A gear room on the flat side of a robot's hand must be closed oil-tight and dust-tight, and opened for service. 400 covers a year.

Coordinates are in the cover's plane, with the first gear's axis as zero and x toward the tool:
- The housing's face is round at the rear, with a 72 mm radius. It narrows forward to 120 mm across near its front end at x = 158 mm. The cover should end flush with it.
- The opening is 100 mm round at zero, runs forward 80 mm wide to x = 152 mm, and is 68 mm round about (56, 15) mm.
- M5 threads, 10 mm deep, lie at (-60, 0), (-26, ±55), (70, ±56) and (132, ±51) mm.
- A fixed pin ends 0.5 mm below the cover's seat.
- The joint is closed with liquid sealant.
- The hand swings close to fixtures, so nothing may stand proud.

With a pin only 0.5 mm under the seat, the inside face must be flat. The cover is therefore a plain plate, milled from 6061-T6 sheet to the housing's outline. Aluminium keeps weight off the hand, and no casting pattern is needed for so simple a shape.

It is 8 mm thick. The countersinks for the M5 screws are 11.4 mm across and about 3 mm deep, so 5 mm of metal stays under each head. That thickness also keeps the plate stiff between screws, which the sealant needs because it has no groove to hold it.

Seven countersunk screws follow the threads in the housing, and their heads lie 0.1 mm below the surface. M5 × 16 screws reach 8 mm into the 10 mm threads.

The outer edge is rounded to 3 mm and the front corners to 12 mm, so the cover does not catch on fixtures or cables.

The model, in FreeCAD:

```python
"""Side cover."""

import math
import FreeCAD as App
import Part
from FreeCAD import Vector

CLEAR = {3: 3.4, 4: 4.5, 5: 5.5, 6: 6.6, 8: 9, 10: 11, 12: 13.5, 16: 17.5, 20: 22, 24: 26}


def polar(radius, angle):
    return radius * math.cos(math.radians(angle)), radius * math.sin(math.radians(angle))


SIDE_R = 72
SIDE_NOSE = (158, 60)
SIDE_SCREWS = [(-60, 0), *[(x, side * z) for x, z in ((-26, 55), (70, 56), (132, 51)) for side in (1, -1)]]


def side_outline():
    x, z = SIDE_NOSE
    r = SIDE_R
    top, bottom = Vector(*polar(r, 86), 0), Vector(*polar(r, -86), 0)
    nose_top, nose_bottom = Vector(x - 10, z, 0), Vector(x - 10, -z, 0)
    outline = [
        Part.Arc(top, Vector(-r, 0, 0), bottom),
        Part.LineSegment(bottom, nose_bottom),
        Part.Arc(nose_bottom, Vector(x, 0, 0), nose_top),
        Part.LineSegment(nose_top, top),
    ]
    return Part.Face(Part.Wire([curve.toShape() for curve in outline]))


COVER_THICK, COVER_EDGE, COUNTERSINK = 8, 3, 11.4

cover = side_outline().extrude(Vector(0, 0, COVER_THICK))

# upright edges at the two nose corners
corners = [e for e in cover.Edges
           if abs(e.CenterOfMass.z - COVER_THICK / 2) < 0.01 and e.CenterOfMass.x > SIDE_R]
cover = cover.makeFillet(12, corners)

# rim of the outer face
rim = [e for e in cover.Edges if abs(e.CenterOfMass.z - COVER_THICK) < 0.01]
cover = cover.makeFillet(COVER_EDGE, rim)

# 90 degree countersinks: the cone is as deep as its radius
screws = []
for x, y in SIDE_SCREWS:
    hole = Part.makeCylinder(CLEAR[5] / 2, COVER_THICK, Vector(x, y, 0))
    sink = Part.makeCone(0, COUNTERSINK / 2, COUNTERSINK / 2, Vector(x, y, COVER_THICK - COUNTERSINK / 2))
    screws.append(hole.fuse(sink))
cover = cover.cut(screws).removeSplitter()

result = cover
Part.show(result)
```
